On each side of a four-wheel pool cleaner, a short cross shaft passes the drive from the front wheel to the rear wheel, which must turn at the same speed. Please design it; we need 120,000 a year.

Both wheels carry the same internal gear: 152 teeth, module 1, 20°, shift +0.5, 150.4 across the tips and 155.1 across the roots. It has 0.6° draft, so its gaps narrow toward the wheel's disc. The shaft lies midway between the axles, 71 from each. Measured outward from the cleaner's middle, the rear wheel's teeth occupy 54.5 to 75 and the front wheel's 115 to 135.5, each ending at a closed disc.

Two ball bearings, 12.7 bore and 11.1 wide, stand at 82.5 to 93.6 and at 96.9 to 108. Their outer rings slide in the body, so the shaft has to hold the inner rings.

If a rear wheel jams, each mesh sees 198 N. Normal speed is about 210 rpm, under water.

Equal wheel speeds ask for equal pinions, and 71 centres inside 152 teeth leave 10 teeth. With a +0.5 shift full teeth would be 13 across; I cut their tips 0.2 short, to 12.6, so the 12.7 bearings pass over them and the shaft can be one piece.

The journals are 0.02 a side oversize, to press into the inner rings. A 14.2 collar, 3.3 wide, stands between the bearings and sets their distance.

The shaft itself is weakest at the pinion's root beside the journal. 198 N along the tooth's normal is 211 N; at 8.5 mm, on a 7.8 root with a 4.7 core, it gives about 45 MPa. A tooth's foot is worse: with the whole load on one tip, 164 N push across the tooth, 2.3 above a foot 1.3 thick and 15 long, which gives about 90 MPa. That rules out a soft plastic, so I take glass-filled PBT, which breaks at about 130 MPa and also holds its size in water.

Glass-filled PBT cracks from notches, so I round the teeth's feet by 0.25. Corners as sharp as 0.05 would raise the tooth's 90 MPa about 1.44 times, to 130, where it breaks; the radius keeps that to 1.17 times, or 105. It stays within the 0.3 that the ring's tips leave free.

The same radius rounds the ends of the tooth gaps, where the shaft steps up to the journal. There 0.05 would raise the 45 MPa about 3.5 times, to 160; 0.25 keeps it to 2.3 times, or 105. The ring's teeth stop 1 short of the journal, so they clear it. The model draws these ends as two flats that touch the radius, which the mould's core is to have in full.

The shaft is moulded lying in the parting line. A side core at each end forms the teeth, with 0.8° draft, and a 5.1 bore that thins the walls; 2.4 stays solid in the middle. The walls are still uneven: 1.1 to 1.5 under the tooth gaps, 4 in the journals and 4.9 in the collar. The journals can therefore sink as they cool, and must be measured on the first mouldings, for their press fit is only 0.02 a side. The shaft reaches from 59 to 131, and its teeth are chamfered at the ends to find the ring gears.

The model, in CadQuery:

```python
"""Transfer shaft."""

from math import acos, cos, pi, radians, sin, tan
import cadquery as cq

DRAFT = 0.6  # degrees
PRESS = 0.02
PRESSURE = radians(20)
THIN = 0.1
PINION = (10, 0.5, 6.3, 3.9)
SHAFT_BEARING = (12.7, 28.6, 11.1)  # 1/2 x 1 1/8 x 7/16 in: bore, outside, width
TRANSFER_BEARING_X = (82.5, 96.9)
PINION_END = 131
TRANSFER_END = 59
COLLAR_D, SHAFT_CORE_D, PINION_L, PINION_DRAFT = 14.2, 5.1, 17, 0.8
FOOT_R = 0.25  # at the teeth's feet, and where their gaps end at the journal


def turned(points):
    """A section of (radius, height) corners, revolved about z."""
    return cq.Workplane("XZ").polyline(points).close().revolve(360, (0, 0, 0), (0, 1, 0))


def polar(radius, angle):
    return radius * cos(angle), radius * sin(angle)


def half_tooth(gear, radius, thin):
    """Half the angle that an involute tooth takes at that radius."""
    pitch, involute = gear[0] / 2, lambda a: tan(a) - a
    return (pi / 2 + 2 * gear[1] * tan(PRESSURE) - thin) / (2 * pitch) + involute(PRESSURE) - involute(acos(min(pitch * cos(PRESSURE) / radius, 1)))


def gear_outline(gear, grow=0.0, z=0.0):
    """Teeth with curved flanks and rounded feet, the first on +x. Growth fills their gaps, but doesn't raise their tips."""
    teeth, tip, root, thin = gear[0], gear[2] + min(grow, 0), gear[3] + grow, THIN - 2 * grow / cos(PRESSURE)
    flank = [(r, half_tooth(gear, r, thin)) for r in (root, (root + tip) / 2, tip)]
    line = cq.Workplane("XY").moveTo(*polar(root, -flank[0][1]))
    for k in range(teeth):
        rise, fall, after = ([polar(r, 2 * pi * n / teeth + way * a) for r, a in flank] for n, way in ((k, -1), (k, 1), (k + 1, -1)))
        line = line.threePointArc(rise[1], rise[2]).lineTo(*fall[2]).threePointArc(fall[1], fall[0])
        if k < teeth - 1:
            line = line.lineTo(*after[0])
    wire = line.close().val()
    feet = [v for v in wire.Vertices() if v.X**2 + v.Y**2 < (root + 0.1)**2]
    return wire.fillet2D(FOOT_R - max(grow, 0), feet).translate(cq.Vector(0, 0, z))


def toothed(gear, start, end, angle=DRAFT):
    """Teeth along z, drafted from start toward end. At start, two flats that touch the foot radius round the ends of their gaps."""
    way, less = 1 if end > start else -1, tan(radians(angle))
    levels = [(0, 0.73 * FOOT_R), (0.27 * FOOT_R, 0.27 * FOOT_R), (0.73 * FOOT_R, 0), (abs(end - start), 0)]
    wires = [gear_outline(gear, fill - far * less, start + way * far) for far, fill in levels]
    return cq.Workplane(obj=cq.Solid.makeLoft(wires, True))


def pinion(root, end):
    """A shaft's teeth, chamfered so that they find their ring gear."""
    way, tip = 1 if end > root else -1, PINION[2]
    blank = turned([(0, root - way), (tip + 1, root - way), (tip + 1, end - way * 2), (tip - 1.5, end + way * 0.5), (0, end + way * 0.5)])
    return toothed(PINION, root, end, angle=PINION_DRAFT).intersect(blank)


bearings = TRANSFER_BEARING_X
start = TRANSFER_END

journal, collar = SHAFT_BEARING[0] / 2 + PRESS, (bearings[0] + SHAFT_BEARING[2], bearings[1])
teeth = (start + PINION_L, PINION_END - PINION_L)
part = (
    turned([(0, teeth[0]), (PINION[2] + 0.02, teeth[0]), (journal, teeth[0] + 1), (journal, teeth[1] - 1), (PINION[2] + 0.02, teeth[1]),
        (0, teeth[1])])
    .union(cq.Workplane("XY", origin=(0, 0, collar[0])).circle(COLLAR_D / 2).extrude(collar[1] - collar[0]))
    .union(pinion(teeth[0], start))
    .union(pinion(teeth[1], PINION_END))
)

# cored
core_l = (PINION_END - start) / 2 - 1.2
for end, way in ((start, 1), (PINION_END, -1)):
    core = cq.Solid.makeCone(SHAFT_CORE_D / 2, SHAFT_CORE_D / 2 - core_l * tan(radians(DRAFT)), core_l,
        cq.Vector(0, 0, end), cq.Vector(0, 0, way))
    part = part.cut(cq.Workplane(obj=core))

result = part
```
